- The short arm that carries a work table out from a machine's cabinet.
- It joins two upright steel plates whose facing sides are 140 mm apart; both are welded to it. The cabinet plate has a 14 mm hole on the arm's axis, to vent it during welding.
- Datum: its own axis. The cabinet plate has four M12 cap screws, heads 18 mm across, at ±55 mm sideways, 62 mm above and 32 mm below. They are fitted and tightened from the side, so leave 15 mm beside the heads.
- A cable tray crosses above, its floor 41 mm over the axis. It needs a seat of at least 5 mm, fixed to this arm.
- Worst load, with a hand on the table's far corner: 240 N m bending and 500 N down at the cabinet, and 49 N m of twist.
- The table must not feel springy.
- 150 a year.

Bending and twist together favour a closed section, so this is a piece of rectangular tube, 50 x 70 x 4 mm, in S235. It is sawn square to 140 mm and welded all round at both ends. The hole in the cabinet plate vents it, so no other work is needed.

It stands on edge. The 70 mm height leaves 6 mm under the tray for its seat, and the 50 mm width leaves 21 mm beside the screw heads.

With its rounded corners, its section modulus is about 15,600 mm³, so 240 N m gives 15 MPa. The twist adds 49,000 / (2 x 46 x 66 x 4) = 2 MPa. That is far below what the steel can bear, and it keeps the arm stiff. A flat bar on edge would carry the bending too, but would let the table twist.

CAD program (CadQuery, mm):

```python
"""Table web. Its axis is z, from the cabinet plate outward; y is up."""

import cadquery as cq

CAB_FRONT = -194
PAD = (150, 130, 12)
WEB = (50, 70, 4)
FACE_Y = -346


def hollow_section(wide, high, wall):
    return (
        cq.Sketch()
        .rect(wide, high)
        .vertices()
        .fillet(2 * wall)
        .reset()
        .face(
            cq.Sketch()
            .rect(wide - 2 * wall, high - 2 * wall)
            .vertices()
            .fillet(wall)
            .reset(),
            mode="s",
        )
    )


WEB_L = CAB_FRONT - PAD[2] - FACE_Y


def make_table_web():
    return cq.Workplane("XY").placeSketch(hollow_section(*WEB)).extrude(WEB_L)


result = make_table_web()
```
